- Closes one side of a quadcopter's body and props up its roof.
- Datum: aircraft centre y = 0 (nose at -y), top of the lower plate z = 0.
- Stands between a 3 mm lower plate and a 2 mm upper plate, 32 mm apart. Both have slots 13.5 x 2.2 mm centred at y = -68 and 80.
- Free length between its neighbours: y = -84.5 to 102.7.
- Six soldered motor leads cross the panel's plane within 23.1 mm of y = 0, up to 9 mm high. The panel must go on and come off with them in place.
- Two warm circuit boards, with live solder pads near their edges, stand 1 mm inboard, 4.7 to 18.3 mm high, and need air.
- Straps 20 mm wide and 1.2 mm thick pass under the upper plate at y = -34 and 46.
- A key must reach a camera screw at y = -72, z = 14.
- Takes 30 N downward from the roof.
- 4,000 a year; outdoors, dry.

The leads decide the form. A closed window would mean threading six wires before soldering, so the hatch is open at the bottom: 48 mm wide, which clears the outermost lead by about 1 mm, and 23.5 mm high, so that air also reaches both boards. The panel drops over the leads and lifts off again.

I use 2 mm phenolic laminate, because a metal sheet 1 mm from boards with live pads could short them. It is routed flat. Tabs 12 mm long enter both plates and end 0.1 mm short of their outer faces. A 2.2 mm round relief beside each tab clears the corner the cutter would leave, so the long edges seat fully and carry the 30 N.

The top edge has two notches, 23 mm long and 2 mm deep, for the straps. Twelve vents, 4 mm high, fill the ends, and two slots lie over the hatch. A 3 mm hole at the camera screw runs into a vent and lets the key through.

The part in CadQuery (millimetres):

```python
"""Side panel. x runs along the fuselage, y up from the bottom plate. The hatch is open below, so the panel drops over the soldered motor leads."""

import cadquery as cq

SIDES = (1, -1)
FOOT_H = 8
ARM_T = 6
PLATE_T = 3
THIN_T = 2
STANDOFF_L = 32
ARM_Z = FOOT_H
ARM_TOP = ARM_Z + ARM_T
DECK_Z = ARM_TOP + PLATE_T
KEY_HOLE = 3
EDGE_R = 1.5
TAB_L = 12
TAB_SHORT = 0.1
RELIEF_D = 2.2
PANEL_FRONT = -83.5
PANEL_REAR = 102
PANEL_TABS = (-68, 80)
VENT_H, VENT_PITCH, VENT_FIRST = 4, 9.5, 7
VENT_COLUMNS = [(-77, -55), (-49, -29), (29, 58), (66, 95)]
HATCH_FRONT, HATCH_REAR, HATCH_TOP, HATCH_R = -24, 24, 23.5, 5
HATCH_VENTS, HATCH_VENT_L, HATCH_VENT_H, HATCH_VENT_Z = (-10, 10), 13, 2.5, 27.5
CAMERA_Y, CAMERA_Z = -72, 31
STRAP_ROOM = 2
STRAP_YS = (-34, 46)
STRAP_NOTCH = 23
LEAD_IN = 0.3


def rounded_plates(length, height, radius, centres):
    """Plates of the panel's thickness with rounded corners, one at each centre."""
    return cq.Workplane("XY").pushPoints(centres).rect(length, height).extrude(THIN_T).edges("|Z").fillet(radius)


def tabbed_panel(front, rear, tabs):
    """An upright plate between the bottom and top plates, with relieved tabs into both."""
    low, high = TAB_SHORT - PLATE_T, STANDOFF_L + THIN_T - TAB_SHORT
    plate = rounded_plates(rear - front, STANDOFF_L, EDGE_R, [((front + rear) / 2, STANDOFF_L / 2)])
    plate = plate.union(rounded_plates(TAB_L, high - low, LEAD_IN * 2, [(y, (low + high) / 2) for y in tabs]))
    reliefs = (
        cq.Workplane("XY")
        .pushPoints([(y + side * (TAB_L + RELIEF_D) / 2, z) for y in tabs for side in SIDES for z in (0, STANDOFF_L)])
        .circle(RELIEF_D / 2)
        .extrude(THIN_T)
    )
    return plate.cut(reliefs)


panel = tabbed_panel(PANEL_FRONT, PANEL_REAR, PANEL_TABS)

for front, rear in VENT_COLUMNS:
    centres = [((front + rear) / 2, VENT_FIRST + row * VENT_PITCH) for row in range(3)]
    panel = panel.cut(rounded_plates(rear - front, VENT_H, RELIEF_D / 2, centres))

hatch = rounded_plates(HATCH_REAR - HATCH_FRONT, 2 * HATCH_TOP, HATCH_R, [((HATCH_FRONT + HATCH_REAR) / 2, 0)])
hatch_vents = (
    cq.Workplane("XY")
    .pushPoints([(y, HATCH_VENT_Z) for y in HATCH_VENTS])
    .slot2D(HATCH_VENT_L, HATCH_VENT_H)
    .extrude(THIN_T)
)
strap_notches = rounded_plates(STRAP_NOTCH, 2 * STRAP_ROOM, RELIEF_D / 2, [(y, STANDOFF_L) for y in STRAP_YS])
camera_hole = cq.Workplane("XY").center(CAMERA_Y, CAMERA_Z - DECK_Z).circle(KEY_HOLE / 2).extrude(THIN_T)
panel = panel.cut(hatch).cut(hatch_vents).cut(strap_notches).cut(camera_hole)

panel = (
    panel.edges("|Z")
    .filter(lambda e: abs(e.Center().y) < 0.01 and min(abs(e.Center().x - y) for y in (HATCH_FRONT, HATCH_REAR)) < 0.01)
    .fillet(EDGE_R)
)

result = panel
```
